The front beam of a breaker truck slides 200 mm out from the chassis on a 6 x 20 mm bar centred on x 43 and z 21, and it must stay square although people pull it by either of two handles 470 mm apart (x from the truck's middle, y back from the beam's front, z up from the wheel flanges). The chassis tray's 3 mm front wall, y 58 to 61, already guides the bar with 0.25 mm of play on each side; this part is the second guide, hangs from the tray's underside at z 41 with its rear face at y 88, and may not reach below z 4. A cam on the bar's right face comes no nearer than y 119. The truck is used indoors, and the yearly need is 1,500.

A 3 mm wall with 0.5 mm of total play lets the bar swing by 0.5 / 3, or more than 9 degrees. With a second window whose far face is 30 mm behind the wall's front, the swing falls to 0.5 / 30, about 1 degree. The distance between the two does the work, so this guide can be thin: 3 mm S235, laser cut.

Its window is 6.5 x 20.5 mm, which gives the bar the same 0.25 mm on each side as the front wall does. It need not pass the cam, which stops 31 mm behind it.

The plate is 38 mm wide and 36 mm high. Its straight upper edge is welded to the tray. It extends 8 mm to the left of the bar's face and 24 mm to the right. The lower edge is at z 5, which leaves nearly 6 mm of steel under the window, and its corners are rounded to 2 mm. It gets its yellow zinc together with the tray.

The model, in CadQuery:

```python
"""Bar guide. With the tray's front wall it keeps the position bar, and so the beam, square.

Drawn flat: x is the truck's x, y is the truck's height z, and z runs forward from the rear face at the truck's y 88.
"""

import cadquery as cq

CHASSIS_T = 3
CHASSIS_TOP = 44
CHASSIS_UNDER = CHASSIS_TOP - CHASSIS_T
BAR_X = 40
BAR_T = 6
BAR_LOW = 11
BAR_TOP = 31

guide = (
    cq.Workplane("XY")
    .moveTo(BAR_X - 8, BAR_LOW - 6)
    .rect(BAR_T + 32, CHASSIS_UNDER - (BAR_LOW - 6), centered=False)
    .extrude(CHASSIS_T)
    .edges("|Z and <Y")
    .fillet(2)
)

slot = (
    cq.Workplane("XY")
    .center(BAR_X + BAR_T / 2, (BAR_LOW + BAR_TOP) / 2)
    .rect(BAR_T + 0.5, BAR_TOP - BAR_LOW + 0.5)
    .extrude(CHASSIS_T)
)

result = guide.cut(slot)
```
